We need the head of a tin robot: front, cheeks and chin, open at the rear. It must show goggles, eyes and a mouth under one colour of paint. Datum: chin underside, mid-width, at the rear rim; mm.

- Neck below: eight-tabbed tube, four tabs up, 2 wide, at 11.7 either side and 5.3 and 13.3 forward.
- Ears on the cheeks, which are 27.2 apart: centred 8.7 up and 9.3 forward, each with a 2 wide tab at top and bottom of a 10.8 circle.
- Cap, 26.3 × 18.1, resting 18.85 up, its front edge 18.35 forward. Its 3 wide tabs point down: two in front at 6.3 either side, one at each cheek 5.3 forward. They are folded from the open rear.
- Rear plate, 0.2 thick, notched at both edges 3.7 and 14.7 up.

Loads are only handling. Indoor use, 50,000 a year.

With one colour available, the face has to be read from shadow. I draw front, cheeks and chin from one blank of 0.2 mm DC01 and strike the features in the same die. Goggles and mouth rise 0.65 mm with walls at 40°. The goggles' window is sunk back, and two 4.8 mm eyes stand in it.

The top stays open, because the cap covers it. Three ledges are folded inward there, one at the brow and one at each cheek. They carry the cap at 18.85 mm and are slotted for its four tabs, which can then be folded through the open rear.

The cheeks have slots for the ears and the chin has four for the neck, round a 19 × 13 mm opening. Two tabs on each cheek's rear rim pass the notches of the rear plate and fold over it. The piece is tinned and painted after forming.

CAD program (build123d, mm):

```python
"""Head."""

from functools import cache
from math import pi, radians, tan
from build123d import *

TIN = 0.2
TAB_W, TAB_FOLD, TAB_R = 2, 1.3, 0.15
SLOT_L, SLOT_W = 2.3, 0.5
RUN_OUT = 4  # a drawn form runs on so far past its trimmed rim
HEAD_W = 27.2
HEAD_D = 19
HEAD_LOW = 60.3
HEAD_TOP = 78.8
HEAD_R, FACE_EDGE_R = 1.7, 1.3
GOGGLE_W, GOGGLE_LOW, GOGGLE_TOP, GOGGLE_NOSE = 22.6, 66.8, 77.6, (3.1, 69.2)
WINDOW_W, WINDOW_LOW, WINDOW_TOP, WINDOW_NOSE = 17, 69.6, 74.8, (3.6, 72.5)
MOUTH_W, MOUTH_LOW, MOUTH_TOP, MOUTH_NOSE = 22.4, 61.8, 65.6, (2.2, 68.2)
EYE_X, EYE_Z, EYE_D, EYE_H = 5.5, 72.2, 4.8, 0.4
FACE_RELIEF, FACE_SLOPE = 0.65, 40
CAP_TAB_X = 6.3
CAP_TAB_W = 3
LEDGE_FOLD, BROW_LEDGE_W, CHEEK_LEDGE_W, CAP_TAB_Y = 2, 22, 15, 4  # the cap's tabs pass through slotted ledges on the head
NAPE_TABS_Z = (64, 75)
NECK_W = 23.6
NECK_TAB_Y = 4
THROAT = (19, 13)  # an opening inside the neck, in chest and head
EAR_Z = 69
EAR_D = 10.8


def tab(rim, way, inward, folded, reach=0.0, t=TIN, width=TAB_W, fold=TAB_FOLD, r=TAB_R):
    """A tab that leaves the outer edge of a rim along way, runs on for reach and is then folded toward inward."""
    with BuildPart() as part:
        with BuildSketch(Plane(rim, x_dir=way, z_dir=Vector(way).cross(Vector(inward)))):
            add(tab_section(folded, reach, t, fold, r))
        extrude(amount=width / 2, both=True)
    return part.part


@cache
def tab_section(folded, reach, t, fold, r):
    with BuildSketch() as section:
        if folded:
            Rectangle(reach + r + t + 1, r + t + fold, align=Align.MIN)
            fillet(section.vertices().group_by(Axis.X)[-1].sort_by(Axis.Y)[0], r + t)
            with BuildSketch(mode=Mode.SUBTRACT) as hollow:
                with Locations((-1, t)):
                    Rectangle(reach + r + 2, r + fold + 1, align=Align.MIN)
                fillet(hollow.vertices().group_by(Axis.X)[-1].sort_by(Axis.Y)[0], r)
            with Locations((1, 0)):
                Rectangle(2, 2 * (r + t + fold + 1), align=(Align.MAX, Align.CENTER), mode=Mode.SUBTRACT)
        else:
            with Locations((1, 0)):
                Rectangle(reach + pi / 2 * (r + t / 2) + fold, t, align=Align.MIN)
    return section.sketch.moved(Pos(-1, 0))


def drawn(form, t=TIN):
    """The shell between a form's outer and inner face, trimmed at Z = 0."""
    with BuildPart() as shell:
        add(form(0))
        add(form(t), mode=Mode.SUBTRACT)
        split(bisect_by=Plane.XY)
    return shell.part


def relief_outline(width, low, top, nose, on_top, inset):
    """A bar across the face with a nose on its upper edge or cut into its lower one."""
    half, edge = width / 2, top if on_top else low
    nose_points = [(-nose[0], edge), (0, nose[1]), (nose[0], edge)]
    points = [(-half, low), (half, low), (half, top), *nose_points[::-1], (-half, top)] if on_top else [(-half, low), *nose_points, (half, low), (half, top), (-half, top)]
    with BuildSketch() as outline:
        Polygon(*points, align=None)
        if inset:
            offset(amount=-inset, kind=Kind.INTERSECTION)
    return outline.sketch


def relief(outline, base_inset, top_inset, level, corner_r):
    """A raised figure with sloping walls and rounded corners."""
    with BuildPart() as figure:
        for inset, z in ((base_inset, level), (top_inset, level + FACE_RELIEF)):
            with BuildSketch(Plane.XY.offset(z)) as section:
                add(relief_outline(*outline, inset))
                fillet(section.vertices(), corner_r)
        loft(ruled=True)
    return figure.part


def head_form(inset):
    """X across, Y up, Z forward from the rear rim. Y counts from the robot's soles: the chin's underside, the brief's datum, is at Y = 60.3."""
    front, run, shift = HEAD_D - TIN - inset, FACE_RELIEF / tan(radians(FACE_SLOPE)), inset * tan(radians(FACE_SLOPE / 2))
    with BuildPart() as form:
        with BuildSketch(Plane.XY.offset(-RUN_OUT)):
            with Locations((0, HEAD_LOW + inset)):
                RectangleRounded(HEAD_W - 2 * inset, HEAD_TOP - HEAD_LOW + 2 * RUN_OUT - 2 * inset, HEAD_R - inset, align=(Align.CENTER, Align.MIN))
        extrude(amount=RUN_OUT + front)
        fillet(form.edges().group_by(Axis.Z)[-1], FACE_EDGE_R - inset)
        add(relief((GOGGLE_W, GOGGLE_LOW, GOGGLE_TOP, GOGGLE_NOSE, False), shift, shift + run, front, 0.7))
        add(relief((WINDOW_W, WINDOW_LOW, WINDOW_TOP, WINDOW_NOSE, False), -shift, -shift - run, front, 0.5), mode=Mode.SUBTRACT)
        add(relief((MOUTH_W, MOUTH_LOW, MOUTH_TOP, MOUTH_NOSE, True), shift, shift + run, front, 0.6))
        with BuildSketch(Plane.XY.offset(front)):
            with Locations((-EYE_X, EYE_Z), (EYE_X, EYE_Z)):
                Circle(EYE_D / 2 - shift)
        extrude(amount=EYE_H, taper=90 - FACE_SLOPE)
    return form.part


def ledge(rim, inward, folded, width, slots):
    """A wide flap on the head's top edge, turned in before the cap goes on, with slots at those distances along it."""
    rim, inward, up = Vector(rim), Vector(inward), Vector(0, 1, 0)
    flat = Plane(rim + (up + inward) * (TAB_R + TIN), x_dir=inward, z_dir=up) if folded else Plane(rim + up * pi / 2 * (TAB_R + TIN / 2), x_dir=up, z_dir=-inward)
    with BuildPart() as flap:
        add(tab(rim, up, inward, folded, width=width, fold=LEDGE_FOLD))
        with BuildSketch(flat):
            with Locations(*[(0, at) for at in slots]):
                Rectangle(SLOT_W, CAP_TAB_W + 0.3, align=(Align.MIN, Align.CENTER))
        extrude(amount=-TIN, mode=Mode.SUBTRACT)
    return flap.part


folded = True

front, middle = HEAD_D - TIN, HEAD_D / 2 - TIN
with BuildPart() as face:
    add(drawn(head_form))
    split(bisect_by=Plane.XZ.offset(-HEAD_TOP))
    add(ledge((0, HEAD_TOP, front), (0, 0, -1), folded, BROW_LEDGE_W, (-CAP_TAB_X, CAP_TAB_X)))
    for side in (-1, 1):
        add(ledge((side * HEAD_W / 2, HEAD_TOP, middle), (-side, 0, 0), folded, CHEEK_LEDGE_W, (-side * CAP_TAB_Y,)))
        for z in NAPE_TABS_Z:
            add(tab((side * HEAD_W / 2, z, 0), (0, 0, -1), (-side, 0, 0), folded, TIN - TAB_R))
    # slots for the ears
    with BuildSketch(Plane.YZ):
        with Locations((EAR_Z, middle)):
            with GridLocations(EAR_D - TIN - 0.15, 0, 2, 1):
                Rectangle(SLOT_W + 0.1, SLOT_L)
    extrude(amount=HEAD_W, both=True, mode=Mode.SUBTRACT)
    # slots for the neck
    with BuildSketch(Plane.XZ.offset(-HEAD_LOW)):
        with Locations((0, middle)):
            Rectangle(*THROAT)
            with GridLocations(NECK_W - TIN, 2 * NECK_TAB_Y, 2, 2):
                Rectangle(SLOT_W, SLOT_L)
    extrude(amount=1, both=True, mode=Mode.SUBTRACT)

result = face.part
```
